Tools of up to 10 kg are bolted to the end of a rental welding robot through this flange, which turns with the last reducer. Its front must follow ISO 9409-1-50-4-M6: a 63 mm h8 rim, a 31.5 mm H7 recess, four M6 threads on a 50 circle and a 6 mm pin hole on the same circle; 20 mm behind that face stands the reducer's output, 48 mm across, with six M4 threads 8 deep on a 23 circle, a 3 mm dowel at radius 11.5 and an open centre hole that can leak grease. Peaks are 30 N m of torque and 98 N m of bending, tools are changed often amid spatter, and 300 flanges are needed a year.

Frequent tool changes wear threads and fits, so the flange is C45 steel rather than aluminium. It is turned, then drilled, reamed, tapped and milled, with a light coat of paint that leaves the fits bare.

The front is the standard's. The recess is 11 deep, because the six M4 heads also lie in it: on their 23 circle they reach a radius of 15, inside the recess's 15.75. They fill 4 mm and leave 7 for a tool's spigot.

Behind the recess 9 mm of solid steel remains under the heads, so an M4 x 16 screw enters the output by 7 of its 8 mm. A 2 mm deep pilot on the back centres the flange on the output, which makes it 22 thick in all. The dowel fits a blind slot, so it can't work out. The slot points at the axis and is 3.02 wide, 3.62 long and 5.5 deep, because the pilot already centres the flange: a round 3 H7 hole leaves an m6 pin 0.008 mm of play at most, less than the pin's radius strays between the two parts, so the flange could bind or be pulled off centre. In the slot the pin has 0.3 mm to either side along the radius, and only sets the flange's angle.

An O-ring groove closes the output's centre hole. A notch in the side marks zero.

CAD program (CadQuery, mm):

```python
"""Tool flange."""

import cadquery as cq

PITCH = {3: 0.5, 4: 0.7, 5: 0.8, 6: 1, 8: 1.25, 10: 1.5, 12: 1.75, 16: 2, 32: 1.5}
CLEAR = {3: 3.4, 4: 4.5, 5: 5.5, 6: 6.6, 8: 9, 10: 11}
DOWEL_FLOAT, DOWEL_PLAY = 0.6, 0.02  # a dowel's slot points at the axis: the pilot centres the link, the dowel only clocks it, and the screws carry the torque
O_RING_GROOVE = (2.7, 1.6)
FIT = 0.04  # comes off a spigot
MARK_W = 5
LEAD = 0.5  # lead-in of a bored recess, and the chamfer on the rims

# R6: strain wave reducer, high-torque cup unit 14, 80 to 1, 10 N m
R6_OUT_D, R6_OUT_PCD, R6_OUT_COUNT, R6_OUT_SCREW, R6_DOWEL = 48, 23, 6, 4, 3
TOOL_D, TOOL_T, TOOL_RIM = 67, 22, (63, 6)
TOOL_RECESS, TOOL_PILOT = (31.5, 11), (R6_OUT_D, 2)  # diameter, depth
TOOL_TAPS = (6, 10)
TOOL_PIN = (6, 8)
TOOL_DOWEL = 5.5  # blind, so its floor keeps the pin in
TOOL_GROOVE = 15  # round the hole in the reducer's output
TOOL_MARK = 6  # J6; a zero notch; at zero a blade gauge enters it and its mate across the joint

rim, r = (TOOL_RIM[0] - FIT) / 2, TOOL_D / 2
recess_r, recess_z = TOOL_RECESS[0] / 2, -TOOL_RECESS[1]
pilot_r, pilot_z = TOOL_PILOT[0] / 2, TOOL_PILOT[1] - TOOL_T

# the turned body, with its recess above and its pilot below
flange = (
    cq.Workplane("XZ")
    .polyline([
        (0, recess_z),
        (recess_r, recess_z),
        (recess_r, -LEAD),
        (recess_r + LEAD, 0),
        (rim - LEAD, 0),
        (rim, -LEAD),
        (rim, -TOOL_RIM[1]),
        (r - LEAD, -TOOL_RIM[1]),
        (r, -TOOL_RIM[1] - LEAD),
        (r, LEAD - TOOL_T),
        (r - LEAD, -TOOL_T),
        (pilot_r + LEAD, -TOOL_T),
        (pilot_r, LEAD - TOOL_T),
        (pilot_r, pilot_z),
        (0, pilot_z),
    ])
    .close()
    .revolve(360, (0, 0, 0), (0, 1, 0))
)

# O-ring groove in the pilot's floor
width, depth = O_RING_GROOVE
groove = (
    cq.Workplane("XY", origin=(0, 0, pilot_z))
    .circle(TOOL_GROOVE / 2)
    .circle(TOOL_GROOVE / 2 - width)
    .extrude(depth)
)
flange = flange.cut(groove)

# tapped holes: the thread, then the tap drill under it
tap_d, tap_depth = TOOL_TAPS
pitch = PITCH[tap_d]
top = cq.Workplane("XY")
taps = top.polarArray(25, 45, 360, 4).circle(tap_d / 2).extrude(-tap_depth)
cores = top.polarArray(25, 45, 360, 4).circle((tap_d - pitch) / 2).extrude(-tap_depth - 2 * pitch)
pin = top.center(0, 25).circle(TOOL_PIN[0] / 2).extrude(-TOOL_PIN[1])
flange = flange.cut(taps).cut(cores).cut(pin)

# screws and dowel into the reducer's output
bolts = (
    cq.Workplane("XY", origin=(0, 0, recess_z))
    .polarArray(R6_OUT_PCD / 2, 180 / R6_OUT_COUNT, 360, R6_OUT_COUNT)
    .circle(CLEAR[R6_OUT_SCREW] / 2)
    .extrude(pilot_z - recess_z)
)
dowel_d = R6_DOWEL + DOWEL_PLAY
dowel = (
    cq.Workplane("XY", origin=(R6_OUT_PCD / 2, 0, pilot_z))
    .slot2D(DOWEL_FLOAT + dowel_d, dowel_d)
    .extrude(TOOL_DOWEL)
)
flange = flange.cut(bolts).cut(dowel)

# zero notch in the lower edge
mark = (
    cq.Workplane("XY", origin=(-r - 2, 0, -TOOL_T - 2))
    .slot2D(4 + MARK_W, MARK_W)
    .extrude(TOOL_MARK + 2)
)
result = flange.cut(mark)
```
